Two upright walls, inner faces 30 mm from the centre line, carry a drone's wings. At 4 g the wing joiner lifts each with 80 N. X runs aft from the nose, Z up from the belly, in mm. A wall stands between formers at X 455 and 688, each slotted 3 deep and 12 high at Z 108. The 11.9 joiner crosses at X 492, Z 138. On a line falling 2° aft from there lie a 5.9 pin at 85 and, at 22 and 62, wing lugs 18 wide that reach 3 below it; under each lug sits a nut plate 9 thick with a tab 12 wide. Leads pass between the lugs, up to 5 above the line. A tray 3 thick, underside at Z 92, has 12 mm tabs at X 480, 591 and 660. The roof is at Z 151 at X 500, 143 at X 647 and 124 behind that. 1,200 a year.

Everything that meets this wall crosses it squarely, so a flat plate with holes does the whole job. I laser-cut it from 3 mm plywood, with a 12 mm tab at each end for the formers.

Joiner and pin get 0.3 mm of play, so they slide through both walls. The top edge follows the roof and leaves at least 4 mm of wood round the joiner's hole. The 80 N lift then shears two strips of 4 × 3 mm: 3.3 MPa. Lugs, nut plates and leads share one stepped opening, because separate holes would leave slivers between them. The wood over the leads' gap stays whole, so the opening is closed all round.

Between the tray's slots and the nut plates the wall carries little. Four slots of 48 × 17 mm with 6 mm bars between them lighten it, and one of 44 × 11 sits behind the pin.

CAD program (build123d, mm):

```python
"""Side wall, drawn lying flat: x is the drone's X, y is its Z, and z runs through the plywood."""

from build123d import *

PLY, THICK_PLY = 3, 9  # birch plywood
PLAY = 0.2  # in slots of plywood
SPAR_X, SPAR_Z, INCIDENCE = 492, 138, 2
REAR_SPAR_U = 85
JOINER, REAR_PIN = (11.9, 8, 460), (5.9, 4, 240)  # slide in the spars
WAY_H = 5
BOLT_U = (22, 62)
LUG_W = 18
FORMER_X = (452, 688)
BOX_FOOT = 87
DECK_Z = 92
WALL_TOP = [(647, 120), (647, 132), (600, 143), (505, 150), (490, 148), (481, 145), (481, 138)]  # x, z along a side wall's upper edge
TAB, WALL_TAB_Z, TRAY_TABS = 12, 108, (480, 591, 660)
WALL_SLOT_AT, WALL_SLOT = (608, 127), (44, 11)  # lightens a side wall behind the rear pin
WING = Pos(SPAR_X, 0, SPAR_Z) * Rot(0, INCIDENCE, 0)


def outline(plane, points):
    """A flat face with these corners, looking along the plane's normal."""
    area = sum(a[0] * b[1] - a[1] * b[0] for a, b in zip(points, [*points[1:], points[0]]))
    return plane * Face(Wire.make_polygon([tuple(p) for p in (points if area > 0 else points[::-1])]))


def at(frame, x=0, y=0, z=0):
    return (frame * Pos(x, y, z)).position


def side_view(frame, points):
    """Points (x, z) of a tilted frame, seen from the side."""
    return [((p := at(frame, x, 0, z)).X, p.Z) for x, z in points]


def side_wall_corners():
    front, rear = FORMER_X[0] + PLY, FORMER_X[1]
    return [(front, BOX_FOOT), (rear, BOX_FOOT), (rear, WALL_TOP[0][1]), *WALL_TOP, (front, WALL_TOP[-1][1])]


(u0, u1), side, tab, top = BOLT_U, LUG_W / 2 + 2 * PLAY, (TAB + PLAY) / 2, 2 * PLAY
lower = -PLY - THICK_PLY - PLAY / 2
opening = [(u0 - side, top), (u0 - side, -PLY - PLAY), (u0 - tab, -PLY - PLAY), (u0 - tab, lower), (u0 + tab, lower), (u0 + tab, -6), (u1 - tab, -6), (u1 - tab, lower),
           (u1 + tab, lower), (u1 + tab, -PLY - PLAY), (u1 + side, -PLY - PLAY), (u1 + side, top), (u1 - side, top), (u1 - side, WAY_H + 1), (u0 + side, WAY_H + 1), (u0 + side, top)]
with BuildPart() as wall:
    with BuildSketch():
        add(outline(Plane.XY, side_wall_corners()))
        with Locations(*[(x + PLY / 2, WALL_TAB_Z) for x in FORMER_X]):
            Rectangle(PLY, TAB)
        for spot, tube in zip(side_view(WING, [(0, 0), (REAR_SPAR_U, 0)]), (JOINER, REAR_PIN)):
            with Locations(spot):
                Circle(tube[0] / 2 + 0.15, mode=Mode.SUBTRACT)
        add(outline(Plane.XY, side_view(WING, opening)), mode=Mode.SUBTRACT)
        with Locations(*[(x, DECK_Z + PLY / 2) for x in TRAY_TABS]):
            Rectangle(TAB + PLAY, PLY + PLAY, mode=Mode.SUBTRACT)
        with Locations((sum(FORMER_X) / 2, WALL_TAB_Z - 1)), GridLocations(54, 0, 4, 1):
            SlotOverall(48, 17, mode=Mode.SUBTRACT)
        with Locations(WALL_SLOT_AT):
            SlotOverall(*WALL_SLOT, mode=Mode.SUBTRACT)
    extrude(amount=PLY)

result = wall.part
```
